A stiff welding cable, 25 mm thick, runs along the underside of a moving boom. This part protects it from the carriage's rollers and leads it to a box beside the boom's tail. Measure lengths from the boom's front end.

- Under the boom there is a free strip 33 mm wide, starting at the boom's outer side face. Rollers pass beside it from 105 to 2,515 mm.
- The cable should come out 100 to 200 mm behind the boom's front end.
- The box's front wall is at 3,190 mm. Its entry hole is 32.75 mm wide, centred 169 mm outward from the boom's side face and 15.9 mm below the underside.
- The cable is pulled through after assembly and may not bend tighter than 75 mm radius. A plastic bush with a 26 mm bore is pressed into each end of the part, and its rim stands out 3 mm.
- Forty a year, used in abrasive dust.

One continuous tube protects the cable and has no joints for it to catch on. I choose steel tube, 31.75 mm outside with a 1.5 mm wall. It fits the 33 mm strip, and its 28.75 mm bore leaves 3.75 mm for pulling the cable; the bushes at its ends leave 1 mm.

The tube starts 103 mm behind the boom's front and lies against the underside, straight for 2,827 mm. Only behind the rollers' path does it turn outward. Two opposite 60° bends of 80 mm radius, with 121 mm of straight between them, shift it by 185 mm to the box's entry. Right-angle bends would make the cable harder to pull.

A last straight of 65 mm enters the box squarely and ends 5 mm behind the front of its wall. The bends are made on a mandrel, because a thin wall would otherwise flatten and take away the cable's clearance. Both bends lie in one plane, which keeps the setting simple.

The rollers set the tube's front end, for they come forward to 105 mm. A tube that started at 135 mm would bring the bush's rim only to 132 mm, and 27 mm of their path would lie open just where the cable comes out. From 103 mm the steel begins 2 mm ahead of the rollers, and the cable leaves its bush at 100 mm, as far forward as it may.

CAD program (CadQuery, mm):

```python
"""Low pipe.

The origin is the middle of the tube's front end; y points to the boom's rear, and -x outward.
LOW_PIPE (both ends) and LOW_PIPE_JOG (the middle of the double bend) are measured along the boom from a point 1,610 mm behind its front end.
"""

import math
import cadquery as cq

LOW_PIPE_D = 31.75
PIPE_WALL = 1.5
PIPE_R = 80
PIPE_BEND = 60
LOW_PIPE = (-1507, 1585)  # the front end lies 2 ahead of the rollers' path
LOW_PIPE_JOG = 1420
LOW_PIPE_OUT = 185

JOG_SIN, JOG_COS = math.sin(math.radians(PIPE_BEND)), math.cos(math.radians(PIPE_BEND))
JOG_SLANT = (LOW_PIPE_OUT - 2 * PIPE_R * (1 - JOG_COS)) / JOG_SIN
JOG_HALF = PIPE_R * JOG_SIN + JOG_SLANT * JOG_COS / 2
BEND_STEP = (-PIPE_R * (1 - JOG_COS), PIPE_R * JOG_SIN)  # from a bend's start to its end

LOW_PIPE_PATH = (
    cq.Workplane("XY")
    .line(0, LOW_PIPE_JOG - JOG_HALF - LOW_PIPE[0])
    .tangentArcPoint(BEND_STEP)
    .line(-JOG_SLANT * JOG_SIN, JOG_SLANT * JOG_COS)
    .tangentArcPoint(BEND_STEP)
    .line(0, LOW_PIPE[1] - LOW_PIPE_JOG - JOG_HALF)
)

pipe = (
    cq.Workplane("XZ")
    .circle(LOW_PIPE_D / 2)
    .circle(LOW_PIPE_D / 2 - PIPE_WALL)
    .sweep(LOW_PIPE_PATH)
)

result = pipe
```
